In a robot's forearm this pinion takes up to 28 N m at 4,100 rpm, in both directions, from a plug-in shaft and drives a wheel of module 2, 50 teeth and 20° at 72 mm centres, whose 18 mm wide rim starts 30 mm ahead of the datum, the front face of the rear bearing. That bearing is 25 × 42 × 9 mm, the front one 25 × 37 × 7 mm from +52, and a 25 mm lip seal runs from −27.5 to −20.5 with oil ahead of it and a dry room behind; a second wheel, 104 mm across on the first one's axis, turns between +4 and +22, and the housing closes at +63. The shaft's spline, module 1 with 14 teeth and 25° flanks, enters from the rear and lies between −15 and +13; 1,500 are made a year in a shop that cannot grind teeth.

The 72 mm centres leave 22 teeth for the pinion. At 28 N m they carry 28 / 0.022 = 1,270 N, about 110 MPa at the root over an 18 mm face. I cut gear and shaft in one piece from 16MnCr5. The teeth are hobbed and case-hardened; the journals and the seat of the sealing cap are ground.

The rear journal is 31 mm long because both bearing and seal run on it, and its end is tapered to lead the seal on. Between the bearings the body is 30 mm thick, which gives each a shoulder and clears the second wheel by 72 − 52 − 15 = 5 mm.

The splined bore runs right through, so it can be cut from end to end. It would also let oil into the dry room, so its front end is bored 18 mm wide and 6 mm deep for a sealing cap. A funnel at the rear guides in a shaft that the fitter cannot see.

The part in FreeCAD (millimetres):

```python
"""A4 pinion. Its axis is z, which points forward; the datum, the front face of the rear bearing, lies at z = 708 (SPUR_FLOOR)."""

import math
import FreeCAD as App
import Part
from FreeCAD import Vector

LEAD = 0.5
K5 = 0.012


def polar(r, angle, z):
    return Vector(r * math.cos(math.radians(angle)), r * math.sin(math.radians(angle)), z)


def outline(points):
    """A flat face with straight sides through the points."""
    return Part.Face(Part.makePolygon(points + points[:1]))


def turned(points):
    """Revolves the half section (radius, height) about the z axis."""
    half = outline([Vector(0, r, z) for r, z in points])
    return half.revolve(Vector(0, 0, 0), Vector(0, 0, 1), 360)


ARM_FRONT = 680
SPUR_FLOOR = 708
SPLIT_X = 760
PINION_BEARING = (25, 42, 9)


class Teeth:
    """Involute teeth, the first on the x axis."""

    def __init__(self, module, count, angle=20, backlash=0.05):
        self.module = module
        self.count = count
        self.angle = angle
        self.backlash = backlash
        self.tip = module * (count + 2) / 2
        self.root = module * (count - 2.5) / 2
        self.base = module * count / 2 * math.cos(math.radians(angle))

    def half_angle(self, r):
        involute = lambda a: math.tan(a) - a
        thick = (math.pi * self.module / 2 - self.backlash) / (self.module * self.count)
        return math.degrees(thick + involute(math.radians(self.angle)) - involute(math.acos(min(self.base / r, 1))))

    def cut(self, solid, z0, z1):
        """Cuts the gaps between two heights."""
        low, high, middle = max(self.base, self.root), self.tip + 0.05, 180 / self.count
        radii = (self.root, low, (low + high) / 2, high)
        left = [polar(r, self.half_angle(r), z0) for r in radii]
        right = [polar(r, 2 * middle - self.half_angle(r), z0) for r in radii]
        over = polar(high + 1, middle, z0)
        edges = [Part.Arc(left[1], left[2], left[3]).toShape(),
                 Part.makeLine(left[3], over),
                 Part.makeLine(over, right[3]),
                 Part.Arc(right[3], right[2], right[1]).toShape()]
        if low > self.root:
            edges.append(Part.makeLine(right[1], right[0]))
        edges.append(Part.makeLine(right[0], left[0]))
        if low > self.root:
            edges.append(Part.makeLine(left[0], left[1]))
        gap = Part.Face(Part.Wire(edges)).extrude(Vector(0, 0, z1 - z0))
        return solid.cut([gap.rotated(Vector(0, 0, 0), Vector(0, 0, 1), 360 * k / self.count) for k in range(self.count)])

    def socket(self, z, play=0.025):
        """Outline of the splined hole for these teeth, with this play on each flank."""
        low, high = self.root + 0.35 * self.module, self.tip + 0.1
        flank = [(r, self.half_angle(r) + math.degrees(play / r)) for r in (low + (high - low) * k / 4 for k in range(5))]
        return [polar(r, 360 * k / self.count + a, z) for k in range(self.count) for r, a in [(r, -a) for r, a in flank] + flank[::-1]]


SMALL_SPLINE = Teeth(1, 14, 25, 0.04)
WRIST_PINION = Teeth(2, 22)
PINION_REAR = ARM_FRONT - 3
PINION_FRONT = SPLIT_X + PINION_BEARING[2]
SPUR_W = 18
CORE_PLUG = (18, 6)
A4_WHEEL_X = SPLIT_X - 4 - SPUR_W
JOURNAL = (PINION_BEARING[0] + K5) / 2
FUNNEL_R, FUNNEL_L = 10, 4  # leads a connecting shaft into its splines


def pinion_section(teeth_x):
    cap, floor = CORE_PLUG[0] / 2, PINION_FRONT - CORE_PLUG[1]
    return [
        (6, PINION_REAR + FUNNEL_L),
        (FUNNEL_R, PINION_REAR),
        (JOURNAL - 1.25, PINION_REAR),
        (JOURNAL, PINION_REAR + 3),
        (JOURNAL, SPUR_FLOOR),
        (15, SPUR_FLOOR),
        (15, teeth_x),
        (WRIST_PINION.tip, teeth_x),
        (WRIST_PINION.tip, teeth_x + SPUR_W),
        (15, teeth_x + SPUR_W),
        (15, SPLIT_X),
        (JOURNAL, SPLIT_X),
        (JOURNAL, PINION_FRONT - LEAD),
        (JOURNAL - LEAD, PINION_FRONT),
        (cap + LEAD, PINION_FRONT),
        (cap, PINION_FRONT - LEAD),
        (cap, floor),
        (6, floor),
    ]


teeth_x = A4_WHEEL_X

pinion = turned(pinion_section(teeth_x))
pinion = WRIST_PINION.cut(pinion, teeth_x, teeth_x + SPUR_W)
splines = outline(SMALL_SPLINE.socket(PINION_REAR)).extrude(Vector(0, 0, PINION_FRONT - PINION_REAR))
pinion = pinion.cut(splines)

result = pinion
Part.show(result)
```
